A reusable parcel box that hangs under a drone and is stored and carried by a machine. From the middle of its top face:

- inside room for a parcel of 230 x 300 x 90 mm under a lid whose plug goes 10 mm deep;
- four corner guides round its top edge leave 289.2 x 369.2 mm;
- two hooks, each 8 mm wide, hold it at the middle of its short sides, with toes from 178 mm outward and 2 mm below the top;
- a fork lifts it from below on two cones, 20 mm wide at the foot, 6 mm at the tip and 10 mm high, at 70 mm each way along its length;
- on the shelf it stands on two ledges, 184 mm apart, that run along its length;
- the drone's soles are 172 mm below the top.

5 kg loaded, so 25 N a hook. Dropped and scuffed often. 200 a year, with little money for tools.

A box that gets dropped should give and spring back, so it is polypropylene. At 200 a year it is vacuum formed from 5 mm sheet into one hollow mould, which gives the dimples and the underside of the rim their true size. Walls and floor have about 2.5 times the area of the mouth, so they come out 2 mm thick on average, and thinner in the lower corners. The rim hardly stretches: it is routed to outline and, from above, down to 2 mm. The walls stay thicker just under it, where the lid's plug has only 0.5 mm of play a side, so a cutter with 3 degrees of taper brings them to 2 mm too, from inside and 12 mm deep.

The rim is 288 x 368 mm, 0.6 mm inside the guides on each side, and stands out 8 mm from the body for the hooks. A toe bears 2 mm from the wall: 25 N x 2 mm over 8 mm of 2 mm rim is 9.4 MPa at rest, where PP yields at about 30.

The walls lean by 3 degrees to leave the mould. At 130 mm depth the inside floor is still about 254 x 334 mm, and its flat part reaches over both ledges.

Two dimples in the floor take the cones with 0.3 mm of play, so the box centres itself. They rise 10 mm inside, and 107 mm stay clear between them and the lid's plug.

The part in CadQuery (millimetres):

```python
"""Cargo box."""

import math
import cadquery as cq

CONES, CONE_D, CONE_TIP, CONE_H, CONE_PLAY = [(0, 70), (0, -70)], 20, 6, 10, 0.3
BOX_W, BOX_L, BOX_H, BOX_T, BOX_FLANGE, BOX_DRAFT, BOX_RIM_R = 288, 368, 130, 2, 8, 3, 12


def cone(z, grow=0.0, at=(0, 0)):
    """The taper by which the fork centres the box, standing on a height; grown, the dimple that takes it."""
    wider = grow * math.hypot(CONE_H, (CONE_D - CONE_TIP) / 2) / CONE_H
    tip = CONE_TIP / 2 + wider - grow * (CONE_D - CONE_TIP) / (2 * CONE_H)
    return (
        cq.Workplane("XZ")
        .polyline([(0, z), (CONE_D / 2 + wider, z), (tip, z + CONE_H + grow), (0, z + CONE_H + grow)])
        .close()
        .revolve(360, (0, 0), (0, 1))
        .translate((*at, 0))
    )


def box_body(inset):
    """The drafted body of the cargo box under its rim, less an inset."""
    outline = (
        cq.Sketch()
        .rect(BOX_W - 2 * (BOX_FLANGE + inset), BOX_L - 2 * (BOX_FLANGE + inset))
        .vertices()
        .fillet(24 - inset)
    )
    body = (
        cq.Workplane("XY")
        .placeSketch(outline)
        .extrude(inset - BOX_H, taper=BOX_DRAFT)
        .faces("<Z")
        .edges()
        .fillet(10 - inset)
    )
    for spot in CONES:
        body = body.cut(cone(-BOX_H, CONE_PLAY + inset, spot))
    return body


rim = cq.Workplane("XY").rect(BOX_W, BOX_L).extrude(-BOX_T).edges("|Z").fillet(BOX_RIM_R)

result = box_body(0).union(rim).cut(box_body(BOX_T))
```
